- Job: on the left of a toy dart glove, cover two gears and be the wrist hinge for a side arm. x/z rearward/up from the wrist axis, y outward from the middle; mm.
- Chassis: 2.6 screws at −46/−5.5 on face y 18.9, and 19/−4 on face y 23.
- Large gear at −24/0: 32 across, y 33–38; its 3.6 axle ends at y 42.8 and loads this part with 9 N.
- Wrist pinion at 0/0: 20.4 across, y 31.2–38, then a 13 shaft outward, running clear.
- Arm: bore 32.25, y 43.5–48.8. It swings ±10°; its slot, radius 9.7–13.3, spans 28–244° (0° rearward, 90° up) and widens to 5.8 along radius 11.5 from 107 to 129°. It must be held on by a 2.6 x 6 screw with a 7 mm washer head at radius 11.5, 118°; the arm's outer wall, y 56.3–58, has a slot 4.9 wide there, over the same 107 to 129°.
- Keep in: a loose 3 mm cross pin at 28/2.4, ending at y 22.5, and a rack passing 19/6 inside y 22.8.
- Sliding cuff stops here at x 27.8.
- 50,000 yearly.

Every bore and boss points along y, so I mould this in ABS and pull it that way. The body is a shell from y 32.6 to 41.6, with a 33.4 mm pocket for the large gear and a 2.4 mm long bearing for its axle.

The hinge is a hollow boss of 32 mm that ends at y 48.6, which leaves 0.2 mm to the bottom of the arm's bore. On it stands a C-shaped wall from 38 to 234 degrees. In the arm's slot that leaves 10 degrees at each end, so the wall is also the swing's stop.

A stepped post on the wall takes the screw that keeps the arm on. It ends at y 58.15, just proud of the arm, so the screw's head tightens on the post and the arm stays free.

Two legs reach in to the chassis. A rib on the rear leg overlaps the cross pin's end and stops the cuff, and a finger above it keeps the rack in.

CAD program (CadQuery, mm):

```python
"""Left gear housing. Outward is -Y here, so the whole part lies at negative Y."""

import math
import cadquery as cq

WALL = 1.6
DRAFT = 1
FINE = 0.6
PILOT_D = 2.08
CLEAR_D = 2.9
WELL_D = 5.5
MODULE = 1
HUB_TEETH, WHEEL_TEETH = 18, 30
WHEEL_X = -MODULE * (HUB_TEETH + WHEEL_TEETH) / 2
WHEEL_Y, SHAFT_D = (33, 38), 13
AXLE_D = 3.6
JOURNAL_PLAY = 0.25
NOSE_Y = 18.9
CHASSIS_Y = 23
HOUSING_SCREWS = [(-46, -5.5, NOSE_Y), (19, -4, CHASSIS_Y)]  # x, z and the face that they enter
HOUSING_Y, WRIST_D, WRIST_Y = (32.6, 41.6), 32, 48.6
STOP_R = (10, 13)
STOP_ANGLES = (38, 234)
KEEPER_R, KEEPER_ANGLE, KEEPER_D, KEEPER_Y = 11.5, 118, (5.2, 4.4), 58.15  # the post on the C-shaped wall, whose screw keeps the arm on the wrist
LID_Y = 56.3
SLIDER_Z = (6, 16)
FOOT_Z = 2.4
CUFF_X = (27.8, 58.4)


def polar(r, angle, u=0, v=0):
    return u + r * math.cos(math.radians(angle)), v + r * math.sin(math.radians(angle))


KEEPER = polar(KEEPER_R, KEEPER_ANGLE)


def side(y):
    """The workplane at a distance outward, with x and z as its axes."""
    return cq.Workplane("XZ", origin=(0, -y, 0))


def disc(u, v, d, start, end, draft=DRAFT):
    return side(start).moveTo(u, v).circle(d / 2).extrude(end - start, taper=draft)


def rect(u0, u1, v0, v1, start, end, draft=DRAFT):
    return (
        side(start)
        .moveTo((u0 + u1) / 2, (v0 + v1) / 2)
        .rect(u1 - u0, v1 - v0)
        .extrude(end - start, taper=draft)
    )


def slot(a, b, d, start, end, draft=DRAFT):
    angle = math.degrees(math.atan2(b[1] - a[1], b[0] - a[0]))
    return (
        side(start)
        .moveTo((a[0] + b[0]) / 2, (a[1] + b[1]) / 2)
        .slot2D(math.dist(a, b) + d, d, angle)
        .extrude(end - start, taper=draft)
    )


def sector(r0, r1, a0, a1, u, start, end):
    """A piece of a ring round (u, 0), with upright walls."""
    middle = (a0 + a1) / 2
    return (
        side(start)
        .moveTo(*polar(r0, a0, u))
        .lineTo(*polar(r1, a0, u))
        .threePointArc(polar(r1, middle, u), polar(r1, a1, u))
        .lineTo(*polar(r0, a1, u))
        .threePointArc(polar(r0, middle, u), polar(r0, a0, u))
        .close()
        .extrude(end - start)
    )


def wedge(a0, a1, start, end):
    """A drafted triangle between two rays from the wrist's axis, reaching past the stop."""
    return (
        side(start)
        .polyline([(0, 0), polar(30, a0), polar(30, a1)])
        .close()
        .extrude(end - start, taper=DRAFT)
    )


(front_x, front_z, _), (rear_x, rear_z, _) = HOUSING_SCREWS
inside, face = HOUSING_Y
leg = -55, -13.5, 0.5
rear = rear_x, rear_z
rib_end = CUFF_X[0] - 1.9, FOOT_Z
finger_end = rear_x, SLIDER_Z[0] + 1.5

# The rear leg's rib shuts in the loose cross pin, and stops the cuff.
housing = (
    disc(WHEEL_X, 0, 36.8, inside, face)
    .union(disc(0, 0, 35, inside, face))
    .union(rect(leg[0], -35, *leg[1:], inside, face))
    .union(disc(*rear, 8.8, inside, face))
    .union(slot(rear, rib_end, 3.6, inside, face))
)

# Its finger keeps the passing rack from moving outward
# The rib and the finger meet in a sharp corner, clear of the round leg
rear_leg = (
    disc(*rear, 8.8, inside, CHASSIS_Y)
    .cut(side(inside).polyline([rear, rib_end, finger_end]).close().extrude(CHASSIS_Y - inside))
    .union(slot(rear, rib_end, 3.6, inside, CHASSIS_Y))
    .union(slot(rear, finger_end, 3.6, inside, CHASSIS_Y))
)
housing = housing.union(rear_leg).union(rect(leg[0], -40.9, *leg[1:], inside, NOSE_Y))

# Wheel case and wrist
housing = (
    housing.union(disc(0, 0, WRIST_D, face, WRIST_Y, FINE))
    .cut(disc(WHEEL_X, 0, 33.4, inside, face - WALL))
    .cut(disc(0, 0, WRIST_D - 2 * WALL, inside, WRIST_Y - WALL))
    .union(disc(0, 0, SHAFT_D + 4, WRIST_Y - WALL, WHEEL_Y[1] + 0.4))
    .cut(disc(0, 0, SHAFT_D + 1, WHEEL_Y[1] + 0.4, WRIST_Y, FINE))  # the wrist pinion's shaft runs clear of this
)

# C-shaped stop wall, lower at its start
stop_y = 54.6
lean = (stop_y - WRIST_Y) * math.tan(math.radians(DRAFT))
stop = (
    cq.Workplane("XY")
    .polyline([
        (STOP_R[0], -WRIST_Y),
        (STOP_R[1], -WRIST_Y),
        (STOP_R[1] - lean, -stop_y),
        (STOP_R[0] + lean, -stop_y),
    ])
    .close()
    .revolve(360, (0, 0, 0), (0, 1, 0))
    .intersect(
        wedge(STOP_ANGLES[0], 140, WRIST_Y, stop_y).union(wedge(130, STOP_ANGLES[1], WRIST_Y, stop_y))
    )
    .cut(wedge(STOP_ANGLES[0] - 5, 88, stop_y, 53.8))
)
housing = (
    housing.union(stop)
    .union(disc(*KEEPER, KEEPER_D[0], WRIST_Y, LID_Y - 0.4))
    .union(disc(*KEEPER, KEEPER_D[1], LID_Y - 0.4, KEEPER_Y))
    .cut(disc(*KEEPER, PILOT_D, KEEPER_Y, KEEPER_Y - 8, FINE))
)

# Windows, ribs and journal round the wheel's axle
for angles in ((92, 176), (190, 218), (238, 268)):
    housing = housing.cut(sector(11, 16.3, *angles, WHEEL_X, face, face - WALL))
for angle in range(90, 280, 18):
    housing = housing.union(sector(4.6, 9.6, angle - 5, angle + 5, WHEEL_X, face, face + 0.4))
housing = housing.union(disc(WHEEL_X, 0, 7, face, face + 0.8)).cut(
    disc(WHEEL_X, 0, AXLE_D + JOURNAL_PLAY, face - WALL, face + 0.8, 0)
)

# Front leg
leg_corner = (
    cq.Workplane("XY", origin=(0, 0, -20))
    .moveTo(-57, -36.6)
    .lineTo(-50.2 - 10.1 / 2, -36.6)
    .threePointArc(polar(10.1 / 2, 225, -50.2, -36.6), (-50.2, -36.6 - 10.1 / 2))
    .lineTo(-50.2, -43)
    .lineTo(-57, -43)
    .close()
    .extrude(25)
)
housing = (
    housing.cut(rect(-50, -42.4, leg[1] + WALL, leg[2] - WALL, face, NOSE_Y + WALL))
    .cut(disc(front_x, front_z, CLEAR_D, NOSE_Y + WALL, NOSE_Y))
    .cut(rect(leg[0] + 1.5, -51.3, leg[1] + WALL, leg[2] - WALL, NOSE_Y, 35, FINE))
    .cut(leg_corner)
)

# Rear screw well
seat = CHASSIS_Y + WALL
housing = housing.cut(disc(*rear, WELL_D + 0.02 * abs(seat - face), face, seat, FINE)).cut(
    disc(*rear, CLEAR_D, seat, CHASSIS_Y, FINE)
)

result = housing
```
